A plastic wheel has to be joined to a gearmotor's output shaft by this part, at 2,000 a year. From its open end, with z toward the wheel, the 6 mm shaft enters 11 mm and has a flat that leaves 5.5 mm. The wheel offers a hexagon socket, 12.1 mm across flats, from z = 10 to 17, then a 7 mm bore to z = 38 and a 2.5 mm web with a 7.4 mm hole. The wheel must come off from outside with one M4 screw, whose flange is 9.4 mm across, and that screw must not squeeze the plastic. Stall torque is 0.95 N m. The wheel's middle, at z = 38, takes 33 N, with 15 N of side thrust at a 62 mm radius. Fixed screw heads stand 0.65 mm past the open end, from a 9.9 mm radius outward.

The socket suggests the stock: 12 mm hexagon bar of free-cutting steel, which leaves the driving flats as they come and needs only turning, boring and tapping. It is then zinc plated.

The nose is turned to 11.9 mm. Its bore has a flat bottom at 11 mm, so the hub is simply pushed home on the shaft's end. An M3 cross hole at z = 5 takes a screw that bears on the flat. At stall the edge of the screw's tip, 1.14 mm off centre, takes 0.95 / 0.00114 = 830 N, on 2.95 mm of thread. At z = 5 a 5.6 mm screw head passes 1.55 mm clear of the fixed heads.

The hexagon is 7 mm long and fills the socket. Beyond it a 6.95 mm stem centres the wheel in its bore. The stem ends at 40.5 mm, level with the web, so the M4 screw's flange tightens on steel. The M4 thread is 12 mm deep and leaves solid metal before the shaft bore.

CAD program (build123d, mm):

```python
"""Hub."""

from build123d import *

ON_BASE = (Align.CENTER, Align.CENTER, Align.MIN)
LEAD_IN = 0.3
TRACK = 328
SHELL_WALL = 2.5
WHEEL_BOSS_Z = 28
WHEEL_BORE = 7
HUB_NOSE_D = 11.9
HUB_NOSE_L = 10
HUB_SCREW_Z = 5
HUB_AF = 12
HUB_HEX_L = 7
HUB_TAP_L = 12
STEM_D, STEM_CHAMFER = WHEEL_BORE - 0.05, 0.5
HUB_L = HUB_NOSE_L + WHEEL_BOSS_Z + SHELL_WALL
CASE_H = 19.5
LID_T = 2
LID_Z = CASE_H + LID_T
MOUNT_Z = LID_Z + 2
SHAFT_D = 6
SHAFT_END_Z = 38
BRACKET_T = 2.5
BRACKET_OUT = MOUNT_Z + BRACKET_T
CROSSBAR_L = 250
CASE_BACK_X = CROSSBAR_L / 2 - BRACKET_OUT
WHEEL_Z = TRACK / 2 - CASE_BACK_X
HUB_Z = WHEEL_Z - WHEEL_BOSS_Z - HUB_NOSE_L
HUB_BORE_L = SHAFT_END_Z - HUB_Z  # the hub is pushed home on the shaft's end


def half_section(*points):
    """A profile of (radius, z) points, to revolve about z."""
    with BuildSketch(Plane.XZ) as section:
        with BuildLine():
            Polyline(*points, close=True)
        make_face()
    return section.sketch


def rims(part, d, *heights):
    """The circular edges of that diameter at those heights."""
    return [e for e in part.edges().filter_by(GeomType.CIRCLE) if abs(2 * e.radius - d) < 1e-3 and any((e.arc_center - Vector(0, 0, z)).length < 1e-3 for z in heights)]


shoulder = HUB_NOSE_L + HUB_HEX_L
with BuildPart() as hub:
    with BuildSketch(Plane.XY.offset(HUB_NOSE_L)):
        RegularPolygon(HUB_AF / 2, 6, major_radius=False)
    extrude(amount=HUB_HEX_L)
    revolve(half_section((HUB_AF / 2 - 0.2, shoulder), (HUB_AF / 2 + 1.8, shoulder), (HUB_AF / 2 + 1.8, shoulder - 2)), Axis.Z, mode=Mode.SUBTRACT)
    Cylinder(HUB_NOSE_D / 2, HUB_NOSE_L, align=ON_BASE)
    Cylinder(STEM_D / 2, HUB_L, align=ON_BASE)
    Cylinder(SHAFT_D / 2, HUB_BORE_L, align=ON_BASE, mode=Mode.SUBTRACT)
    chamfer(rims(hub, HUB_NOSE_D, 0) + rims(hub, SHAFT_D, 0), LEAD_IN)
    chamfer(rims(hub, STEM_D, HUB_L), STEM_CHAMFER)
    with Locations((0, 0, HUB_L)):
        Hole(4 / 2, HUB_TAP_L)  # M4
    with BuildSketch(Plane.YZ):
        with Locations((0, HUB_SCREW_Z)):
            Circle(3 / 2)  # M3
    extrude(amount=HUB_NOSE_D, mode=Mode.SUBTRACT)

result = hub.part
```
